Two belt wheels and a wrist in a robot each turn on a pair of ball bearings (12 mm bore, 6 mm wide, inner ring 15.8 mm across) held in a fork on a steel axle of 7.94 to 7.98 mm. The bearings' outer faces are 20 mm apart in the wheels and 34 mm in the wrist, and the forks open 23 and 37 mm. Design the piece that fits each bearing to the axle and keeps it off the fork's wall. It must stay in the bearing while the wheel is slid sideways into the fork, and it carries up to 560 N. Every robot takes six, so 1,200 are needed a year.

Each fork is 3 mm wider than its bearings, so every side has 1.5 mm to fill. A flange 1.45 mm thick does that and leaves 0.1 mm of play in all, enough to slide the wheel in. At 15 mm across, the flange touches only the inner ring.

Behind it a spigot of 12.01 mm is pressed into the 12 mm bearing. A loose bush would fall out while the wheel is being fitted. The spigot is 5.8 mm long and ends just inside the bearing. The flange's outer edge is chamfered by 0.5 mm to lead the wheel into the fork.

The bore is 8.02 mm, so the axle slides through by hand. Over about 6.7 mm of length, 560 N makes 10 MPa.

At 1,200 a year this is work for a bar lathe in free-cutting steel. Spigot and bore are turned in one chucking, which keeps them concentric, and the flange is then faced to thickness.

The part in build123d (millimetres):

```python
"""Collar. Pressed into a bearing, so that it stays put while its chamfered flange leads the bearing into the fork."""

from build123d import *

LEAD_IN = 0.5
COLLAR_FLANGE = (15, 1.45)
COLLAR_SPIGOT = (12.01, 5.8)
AXLE_BORE = 8.02


def shape(points):
    """A flat outline through (u, v) corners; (u, v, r) is rounded."""
    face = Face(Wire.make_polygon([p[:2] for p in points]))
    if face.normal_at().Z < 0:
        face = Face(Wire.make_polygon([p[:2] for p in reversed(points)]))
    for u, v, r in (p for p in points if len(p) == 3):
        face = face.fillet_2d(r, [face.vertices().sort_by_distance((u, v, 0))[0]])
    return face


def turned(profile):
    """An (r, z) profile revolved about z."""
    revolve(Plane.XZ * shape(profile), Axis.Z)


(rim, t), (spigot, length), bore = COLLAR_FLANGE, COLLAR_SPIGOT, AXLE_BORE / 2
with BuildPart() as collar:
    turned([(bore, LEAD_IN), (bore + LEAD_IN, 0), (rim / 2 - LEAD_IN, 0), (rim / 2, LEAD_IN), (rim / 2, t), (spigot / 2, t),
        (spigot / 2, t + length - LEAD_IN), (spigot / 2 - LEAD_IN, t + length), (bore, t + length)])

result = collar.part
```
